Service staff must be able to lower a centrifuge's complete drive through the floor, without touching the refrigerant circuit. Design the hatch that carries it. Positions are from the motor's axis, with 0 degrees to the right and 90 degrees to the back.

- Base: 4 mm plate with an opening of 116 mm radius, and six M5 threads on 125 mm radius, from 0 degrees in steps of 60. The hatch goes on from below.
- Bench: 15 mm below the base.
- Three rubber mounts, 25 mm across with M6 threads 6 mm deep, stand on the hatch at 95 mm radius, at 90, 210 and 330 degrees.
- A switch bracket stands in front of the motor. Its two M4 screws come from above, 21 and 34 mm to the right and 78.2 mm forward.
- Motor and loaded rotor weigh about 14 kg.
- A fan in the housing draws air up past the motor through the hatch. Fingers must stay out.
- 800 hatches a year.

The hatch is a flat disc of S235, laser-cut and zinc plated. At 800 a year a pressed tray would not repay its tool, and there is little height under the base for one.

Its radius is 134 mm, so it laps the base by 18 mm all round, with the six screws in the middle of the lap. A thickness of 4 mm gives the bracket's M4 screws nearly six threads in the plate itself, so no loose nuts are needed below. It also leaves 11 mm down to the bench for screw heads.

Air enters through 23 radial slots, 69 x 4 mm, together about 63 cm². A finger does not pass a 4 mm slot. They lie between 45.5 and 114.5 mm radius, so all of them open inside the base's opening. At steps of 10 degrees, about 4 mm of steel is left between their inner ends.

The slots stand in three groups of nine, nine and five. The gaps between the groups leave whole plate under the mounts, which carry the weight, and under the bracket's foot.

CAD program (CadQuery, mm):

```python
"""Drive hatch. Carries the drive and the imbalance switch, and lets their cooling air in."""

import cadquery as cq

PLATE = 4
VENT_L = 69
VENT_W = 4
MICRO_FREE = 2.8
HATCH_R = 116
HATCH_LAP = 18
HATCH_SCREWS = (HATCH_R + HATCH_LAP / 2, 0, 360, 6)  # radius, first angle, range, count
HATCH_VENT_R, HATCH_VENT_STEP = 80, 10  # the fan draws air up past the motor
HATCH_VENTS = [(350, 9), (110, 9), (230, 5)]  # first angle and count, between the mounts and the imbalance bracket
MOUNTS = (95, 90, 360, 3)
MOTOR_D = 130
TRIP_PRESSED = 0.6  # the imbalance switch rests on the motor: 0.6 of sway trips it, 1.5 at the rotor
TRIP_R = MOTOR_D / 2 + MICRO_FREE - TRIP_PRESSED
TRIP_SCREWS = [(21, -11), (34, -11)]


def shifted(at, points):
    return [(at[0] + x, at[1] + y) for x, y in points]


hatch = (
    cq.Workplane("XY")
    .circle(HATCH_R + HATCH_LAP)
    .extrude(PLATE)
    .faces(">Z")
    .workplane()
    .polarArray(*HATCH_SCREWS)
    .hole(5.5)
    .polarArray(*MOUNTS)
    .hole(6.6)
    .pushPoints(shifted((0, -TRIP_R), TRIP_SCREWS))
    .hole(4)
)
for first, count in HATCH_VENTS:
    hatch = (
        hatch.polarArray(HATCH_VENT_R, first, HATCH_VENT_STEP, count, fill=False)
        .slot2D(VENT_L, VENT_W)
        .cutBlind(-PLATE)
    )

result = hatch
```
